Laboratory staff sometimes lead a probe or cable into the incubator from behind. This part is the passage, through the water jacket and the insulation.

Measure from the chamber back's inner face, rearward:
- chamber back, 1.2 mm stainless sheet: 0 to 1.2 mm
- water: to 25.2 mm
- tank back, 1.2 mm stainless sheet: to 26.4 mm
- insulation: to 46.4 mm
- case back, inner face: 48.1 mm, with a 32.75 mm hole in line.

The passage must be watertight at both stainless sheets, whose holes will be cut to suit it. The case is lowered over the finished tank 1 mm forward of its final place, then pushed back.

A No. 6 rubber stopper closes the passage from the chamber side. It tapers from 32 to 26 mm over 25 mm, and its wide end should stand about 8 mm proud for gripping.

The chamber side is humid, up to 50 °C, and is wiped with 70% ethanol. Plan for 3,000 a year.

The stopper sets the bore, which must lie between 26 and 32 mm. Stock 1 1/4 in tube, 31.75 mm outside with a 1.5 mm wall, has a bore of 28.75 mm. With 8 mm left proud, the stopper is 30.1 mm across at the mouth, so the rubber is squeezed by 1.3 mm and seals there. The tube also lines up with the 32.75 mm hole in the case.

I saw it from stainless 304, tumble it, weld it to both sheets and passivate it. The wall is near the sheets' 1.2 mm, which suits the welds.

It is 46.6 mm long and starts flush with the chamber's inner face, so no rim stands in the way of wiping. At the other end it passes right through the insulation, so a probe pushed in from behind slides on steel. It ends 1.5 mm short of the case, and still has 0.5 mm while the case is being lowered.

CAD program (CadQuery, mm):

```python
"""Access tube."""

import cadquery as cq

DEPTH = 550
T = 1.2
BASE_SHORT = 1.5
CHAMBER_D = 498
PANEL_T = 1.5
TANK_Y = T + PANEL_T
BACK_Y = TANK_Y + CHAMBER_D
ACCESS_D = 31.75
TUBE_WALL = 1.5

d = ACCESS_D
bore = ACCESS_D - 2 * TUBE_WALL
length = DEPTH - T - BASE_SHORT - BACK_Y

result = cq.Workplane("XY").circle(d / 2).circle(bore / 2).extrude(length)
```
